Design the sound absorber for the two side walls of a generator's discharge hood, where warm cooling air leaves upward past a lagged silencer whose end stands 102 mm from the wall's inner face. Each wall is 457 mm long and 1,045 mm high, with its lower front corner cut off at 45° by 148 mm each way, and bolts through its edge flanges reach up to 16 mm inside that outline, close to the wall. Rain falls in through the open top and drains from the floor; the walls are mirror images, and 2,400 absorbers are needed a year.

Bolt tips and rainwater set the outline here. I keep the foam 30 mm inside the wall's edges all round, which clears the longest bolt tips by 14 mm and holds the lower edge 28 mm above the floor, where the rain runs to the drains.

That gives a piece 397 mm wide and 985 mm high, with 130 mm cut off its lower front corner at 45° to follow the hood. It is die cut from 25 mm self-adhesive acoustic foam, and its face stays 77 mm from the silencer's lagging. Slanting rain wets that face, and ordinary open-celled foam would soak it up, grow heavy and pull at its adhesive. Closed-celled foam would stay dry but absorb little sound. I therefore order the foam open-celled, with a watertight polyurethane film 0.025 mm thick over that face, thin enough to let the sound through, and have its cut edges sealed with film tape before it goes on the wall. Film and tape are too thin to draw, so the model names them in a comment.

One outline serves both walls, turned over and with adhesive and film on the opposite faces, so a single die cuts all 2,400. The foam has no holes, because every bolt lies outside it.

The model, in FreeCAD:

```python
"""Hood side lining."""

import math
import FreeCAD as App
import Part
from FreeCAD import Vector

FOAM = 25  # open-celled, self-adhesive; watertight film 0.025 over the face away from the wall, film tape on the cut edges
HOOD_L = 457
HOOD_H = 1045
HOOD_SLOPE = 148


def hood_outline(inset):
    slope = HOOD_SLOPE + inset * math.tan(math.radians(22.5))
    return [(slope - HOOD_L, inset), (0, inset), (0, HOOD_H - inset), (inset - HOOD_L, HOOD_H - inset), (inset - HOOD_L, slope)]


outline = [(min(x, -30), y) for x, y in hood_outline(30)]
t = FOAM

points = [Vector(x, y, -t) for x, y in outline]
face = Part.Face(Part.makePolygon(points + points[:1]))

result = face.extrude(Vector(0, 0, t))
Part.show(result)
```
